- Fixes the lower end of an upright electric cylinder to a steel shelf, 5 mm thick.
- Datum: the cylinder's axis, on the shelf's top face. +y points to the frame.
- Above: a 64 mm square barrel, its end 12 mm up, with M6 threads on a 46.5 mm square.
- Between them: a rod guide with a 45 mm nose that passes down, and a collar 54 across and 3 thick against the barrel.
- Shelf holes: four of 6.6 mm on 84 (x) by 32 (y). Its sides leave 51 mm either way in x.
- A wall stands at y = 33. Screw heads 13 mm across, at x = ±40, stick out of it to y = 25. The cylinder is lowered past them.
- The cylinder pulls up with 2 kN. Its foot adds 0.56 kN along y, 0.28 m below the datum. Only nuts can be turned below.
- 1,200 a year.

The pull goes from the barrel's screws out to the shelf's holes, so the flange works as a short beam. Milled from 6061-T6 bar, 12 mm thick, it is tipped about its edge by 2 kN x 32 mm + 0.56 kN x 280 mm = 221 N m. The two shelf screws 48 mm from that edge hold it with 2.3 kN each: 43 N m at the barrel screws. Even on half the width there, less counterbores and recess, that is about 120 MPa.

The collar sits in a recess 54 mm wide and 2.95 mm deep, and is clamped when the barrel is screwed on. A recess 3 mm deep would leave that to chance: the collar is 3 mm thick too, and a recess cut a little deep leaves the guide loose. The recess's depth is held to ±0.02 mm, and the rod guide's designer is asked to hold the collar's thickness to 3 ±0.02 mm, so that the collar always stands 0.01 to 0.09 mm proud. Those four screws come from below, with heads sunk 7 mm so that the flange lies flat on the shelf.

The shelf's holes are met by M6 threads. Screws locked in from above serve as studs, and only nuts go on below. The top 3 mm of each thread is bored clear under the head.

The outer wings end at y = 23, which lets them pass the wall's screw heads on the way down. Only the middle, as wide as the barrel, goes on to y = 32.

The part in FreeCAD (millimetres):

```python
"""Flange."""

import math
import FreeCAD as App
import Part
from FreeCAD import Vector

CLEAR = {3: 3.4, 4: 4.5, 5: 5.5, 6: 6.6, 8: 9, 10: 11}
BODY = 64
TIE = 46.5
FLANGE_L, FLANGE_T, FLANGE_NOTCH, FLANGE_BOLTS = 100, 12, 23, (84, 32)
FLANGE_SINK_D, FLANGE_SINK, FLANGE_RELIEF = 11, 7, 3  # FLANGE_RELIEF: plain hole under the heads of the screws that stand in it as studs
GUIDE_NOSE_D = 45
GUIDE_COLLAR_D = 54
GUIDE_COLLAR_T = 3
GUIDE_COLLAR_PROUD = 0.05  # so that the barrel clamps the collar; its thickness and the recess's depth are each held to ±0.02


def outline(corners):
    """A polygon from (x, y, corner radius)."""
    points = [Vector(x, y, 0) for x, y, radius in corners]
    runs = []  # each corner's start, middle and end, or the bare corner
    for k, p in enumerate(points):
        radius = corners[k][2]
        if not radius:
            runs.append([p])
            continue
        back = (points[k - 1] - p).normalize()
        ahead = (points[(k + 1) % len(points)] - p).normalize()
        half = back.getAngle(ahead) / 2
        reach = radius / math.tan(half)
        middle = p + (back + ahead).normalize() * (radius / math.sin(half) - radius)
        runs.append([p + back * reach, middle, p + ahead * reach])
    edges = []
    for k, run in enumerate(runs):
        edges.append(Part.LineSegment(runs[k - 1][-1], run[0]).toShape())
        if len(run) == 3:
            edges.append(Part.Arc(*run).toShape())
    return Part.Face(Part.Wire(edges))


def grid(dx, dy):
    """The four corners of a dx by dy rectangle about the origin."""
    return [(x, y) for x in (-dx / 2, dx / 2) for y in (-dy / 2, dy / 2)]


FLANGE = [(-FLANGE_L / 2, -BODY / 2, 2), (FLANGE_L / 2, -BODY / 2, 2), (FLANGE_L / 2, FLANGE_NOTCH, 2), (BODY / 2, FLANGE_NOTCH, 4), (BODY / 2, BODY / 2, 3),
          (-BODY / 2, BODY / 2, 3), (-BODY / 2, FLANGE_NOTCH, 4), (-FLANGE_L / 2, FLANGE_NOTCH, 2)]  # the notches pass the wall's screw heads
LEAD_IN = 0.5


def bore(d, depth):
    """A bored seat that goes down from z = 0, with its lead-in."""
    section = Part.makePolygon([
        Vector(0, 0, -depth),
        Vector(d / 2, 0, -depth),
        Vector(d / 2, 0, -LEAD_IN),
        Vector(d / 2 + LEAD_IN, 0, 0),
        Vector(0, 0, 0),
        Vector(0, 0, -depth),
    ])
    return Part.Face(section).revolve(Vector(0, 0, 0), Vector(0, 0, 1), 360)


flange = outline(FLANGE).extrude(Vector(0, 0, FLANGE_T))
flange = flange.cut(Part.makeCylinder(GUIDE_NOSE_D / 2, FLANGE_T))
flange = flange.cut(bore(GUIDE_COLLAR_D, GUIDE_COLLAR_T - GUIDE_COLLAR_PROUD).translated(Vector(0, 0, FLANGE_T)))
for x, y in grid(*FLANGE_BOLTS):
    flange = flange.cut(Part.makeCylinder(6 / 2, FLANGE_T, Vector(x, y, 0)))  # M6
    flange = flange.cut(Part.makeCylinder(CLEAR[6] / 2, FLANGE_RELIEF, Vector(x, y, FLANGE_T - FLANGE_RELIEF)))
for x, y in grid(TIE, TIE):
    flange = flange.cut(Part.makeCylinder(CLEAR[6] / 2, FLANGE_T, Vector(x, y, 0)))
    flange = flange.cut(Part.makeCylinder(FLANGE_SINK_D / 2, FLANGE_SINK, Vector(x, y, 0)))

result = flange
Part.show(result)
```
